Behind the handle of a battery module, a front panel lets cooling air in and guides a sliding latch. Positions in mm from the module's centre plane, its underside and the panel's front face.
- Room: 60.1 wide, from 2.2 to 37.8 up.
- M2.5 screws, 8.5 behind the face: four through the roof, at 8.35 and 25.05 each side; two through each side, 8 and 32 up.
- Openings for air: at least 550 mm² in all.
- Latch, centred 20.6 up: its stem, 12 to 16.4 right of centre and 11.4 high, passes through the panel and moves 4.4 left, where it must stop. The bolt behind is 19.2 high and its tongue 15.6; it leaves to the right.
- The latch spring, 4 in diameter with its axis 5.4 back, needs a fixed seat 17.2 right of centre; 8 N.
- The bolt's inner end may press forward with 75 N.
- A light guide of 3.8 x 2 at 25.5 left, 6.1 up.

Yearly need: 50,000, without hand-placed inserts.

Threads, a spring seat and thin bars in one piece point to sheet metal: stainless steel 304, 0.8 mm, from a progressive die. Four flanges are bent back with a 0.8 mm inner radius, and the corners are left open so that the bends do not meet.

Thirty-six vents give about 650 mm². The webs between them are 1.2 mm, one and a half thicknesses, for clean piercing. The two middle rows stop after seven columns to make room for the latch.

Its window is 11.8 mm high and begins 7.6 mm right of centre, exactly where the stem must stop. From the window's other end a 6 mm tab is bent back. Its right side is the spring's seat, and its left side can stop the returning bolt. The right flange is notched to let the tongue out.

Extruded collars lengthen the thread from 0.8 to 1.65 mm. That is short, but it needs no inserts.

The model, in FreeCAD:

```python
"""Grille. The front face lies in z = 0; x runs right from the module's centre plane, y up from its underside.

The names below call that height z. GRILLE_Y and SCREW_Y count back from the module's front.
"""

import math

import FreeCAD as App
import Part
from FreeCAD import Vector

HEIGHT = 40
DECK, INNER = 2.2, 60.1  # floor and roof; the room between the sides there
PLAY = 0.2
WIDE_PLAY = 0.3  # where the tolerances of several pieces add up
SHEET, BEND_R = 0.8, 0.8
BEND = SHEET + BEND_R
GRILLE_W, GRILLE_H = INNER - PLAY, HEIGHT - 2 * DECK - WIDE_PLAY
GRILLE_Z = HEIGHT - DECK - GRILLE_H / 2  # its top flange lies on the roof
GRILLE_Y, FLANGE, FOOT, SCREW_Y, COLLAR_H = 3, 12, 5.5, 11.5, 0.85
VENT_W, VENT_H, TOP_VENT_H, WEB, VENT_R = 3.8, 5.3, 3.6, 1.2, 0.3
VENT_X, VENT_Z, COLUMNS, ROWS, OPEN_COLUMNS = -25.5, 8.2, 11, 4, 7
SLOT_X, SLOT, SLOT_R = 23.75, (4, 11), 0.5
TOP_SCREWS = [(k - 1.5) * 16.7 for k in range(4)]
SIDE_SCREW_Z = 8
LIGHT_Z = 6.1
LIGHT = (4, 2.2)  # low enough to leave a web to the vent
LATCH_Z = VENT_Z + 2 * VENT_H + 1.5 * WEB
WINDOW_X, WINDOW_H = VENT_X + OPEN_COLUMNS * (VENT_W + WEB) - VENT_W / 2, 2 * VENT_H + WEB
TONGUE_H = 15.6
BOLT_H = 19.2
STROKE = 4.4
STEM = (4.4, 5)
STEM_X = WINDOW_X + STROKE
TAB_X, TAB_W, TAB_DEPTH, NOTCH_DEPTH = STEM_X + STEM[0], 6, 7.6, 3.4  # spring seat and stop
M = 2.5


def vents():
    """Middle x, middle z and height of each vent. The latch takes the right end of the two middle rows."""
    return [(VENT_X + column * (VENT_W + WEB), VENT_Z + row * (VENT_H + WEB) + high / 2, high)
            for row, high in enumerate([VENT_H] * (ROWS - 1) + [TOP_VENT_H])
            for column in range(OPEN_COLUMNS if row in (1, 2) else COLUMNS)]


def opening(x, z, w, h, r):
    """The rounded block that a hole takes out of the face."""
    block = Part.makeBox(w, h, SHEET, Vector(x - w / 2, z - h / 2, -SHEET))
    return block.makeFillet(r, [e for e in block.Edges if e.BoundBox.ZLength > SHEET / 2])


def flange(length, depth, screws=()):
    """A flange along y, bent back from x = 0 of the face toward +x, with tapped collars on its inside."""
    s = math.sqrt(0.5)

    def at(x, z):
        return Vector(x, -length / 2, z)

    profile = Part.Wire([
        Part.Arc(at(0, 0), at(BEND * s, BEND * s - BEND), at(BEND, -BEND)).toShape(),
        Part.LineSegment(at(BEND, -BEND), at(BEND, -depth)).toShape(),
        Part.LineSegment(at(BEND, -depth), at(BEND_R, -depth)).toShape(),
        Part.LineSegment(at(BEND_R, -depth), at(BEND_R, -BEND)).toShape(),
        Part.Arc(at(BEND_R, -BEND), at(BEND_R * s, BEND_R * s - BEND), at(0, -SHEET)).toShape(),
        Part.LineSegment(at(0, -SHEET), at(0, 0)).toShape(),
    ])
    leaf = Part.Face(profile).extrude(Vector(0, length, 0))
    for y in screws:
        seat = Vector(BEND, y, GRILLE_Y - SCREW_Y)
        leaf = leaf.fuse(Part.makeCylinder((M + SHEET) / 2, SHEET + COLLAR_H, seat, Vector(-1, 0, 0)))
        leaf = leaf.cut(Part.makeCylinder(M / 2, SHEET + COLLAR_H, seat, Vector(-1, 0, 0)))
    return leaf


wide, high, mid = GRILLE_W - 2 * BEND, GRILLE_H - 2 * BEND, GRILLE_Z
right = [z - mid for z in (SIDE_SCREW_Z, HEIGHT - SIDE_SCREW_Z)]

# the bends leave the corners open
grille = Part.makeBox(wide, high, SHEET, Vector(-wide / 2, mid - high / 2, -SHEET))
for x, z, h in vents():
    grille = grille.cut(opening(x, z, VENT_W, h, VENT_R))
grille = grille.cut(opening((WINDOW_X + TAB_X + BEND) / 2, LATCH_Z, TAB_X + BEND - WINDOW_X, WINDOW_H, VENT_R))
grille = grille.cut(opening(SLOT_X, LATCH_Z, *SLOT, SLOT_R))
grille = grille.cut(opening(VENT_X, LIGHT_Z, *LIGHT, SLOT_R))

for (x, y), turn, length, depth, screws in (((wide / 2, mid), 0, high, FLANGE, right),
                                            ((-wide / 2, mid), 180, high, FLANGE, [-z for z in right]),
                                            ((0, mid + high / 2), 90, wide, FLANGE, TOP_SCREWS),
                                            ((0, mid - high / 2), -90, wide, FOOT, ()),
                                            ((TAB_X + BEND, LATCH_Z), 180, TAB_W, TAB_DEPTH, ())):
    leaf = flange(length, depth, screws)
    leaf.Placement = App.Placement(Vector(x, y, 0), App.Rotation(Vector(0, 0, 1), turn))
    grille = grille.fuse(leaf)

for depth, h in ((NOTCH_DEPTH, BOLT_H), (FLANGE, TONGUE_H)):  # the right flange is notched for the bolt
    grille = grille.cut(
        Part.makeBox(BEND, h + 2 * PLAY, depth, Vector(wide / 2, LATCH_Z - h / 2 - PLAY, -depth))
    )

result = grille.removeSplitter()
Part.show(result)
```
